- Where it sits: on the outer face of a chip conveyor's side, near its raised head, one on each side.
- Use: a crane hook up to 20 mm thick lifts the conveyor during assembly and service.
- Datum: the side's upper edge, which rises at 30° there. The side is 3 mm steel sheet.
- Below: a steel frame on the same face begins 80 mm under the edge, measured square to it.
- Load: the conveyor weighs about 170 kg. One eye may have to carry all of it, 1,670 N, pulled straight up.
- Environment: indoors, with coolant splashes.
- Number: 1,200 a year.

A bought eye bolt would need a thick boss, and the side is only 3 mm sheet. A flat eye welded along the sheet spreads the pull instead. It is laser-cut from 8 mm S235 and coated with the conveyor.

The stem is 12 mm wide and reaches 68 mm below the edge, which leaves 12 mm to the frame. Its two long edges give the weld its length.

The ring is 52 mm outside with a 32 mm hole, centred about 11 mm above the edge. The sheet covers the lowest 4 to 5 mm of the hole, so some 27 mm stays open for the 20 mm hook.

With the whole weight on one eye, the ring's crown bends with about 0.318 × 1,670 × 21 = 11,200 N mm. Its 10 × 8 mm section has 133 mm³, which gives 84 MPa. The ring's tight curve raises that by about 19% at the hole's edge, to 100 MPa. The pull also leans 30° from the stem and bends its top with 835 × 25 = 20,900 N mm. Over 192 mm³, and with 15 MPa of tension, that is 124 MPa, about half of yield.

The part in OpenSCAD (millimetres):

```openscad
// Lifting eye. z = 0 is the stem's foot, 68 mm below the side's upper edge; z runs square to that edge.

$fn = 96;

thickness = 8;
eye_d = 52;
hole_d = 32;
eye_z = 80;
shank_width = 12;
shank_top = 60;  // ends inside the ring, below the hole

module profile() {
    difference() {
        union() {
            translate([0, eye_z]) circle(d = eye_d);
            translate([-shank_width / 2, 0]) square([shank_width, shank_top]);
        }
        translate([0, eye_z]) circle(d = hole_d);
    }
}

translate([0, thickness, 0])
    rotate([90, 0, 0])
        linear_extrude(thickness) profile();
```
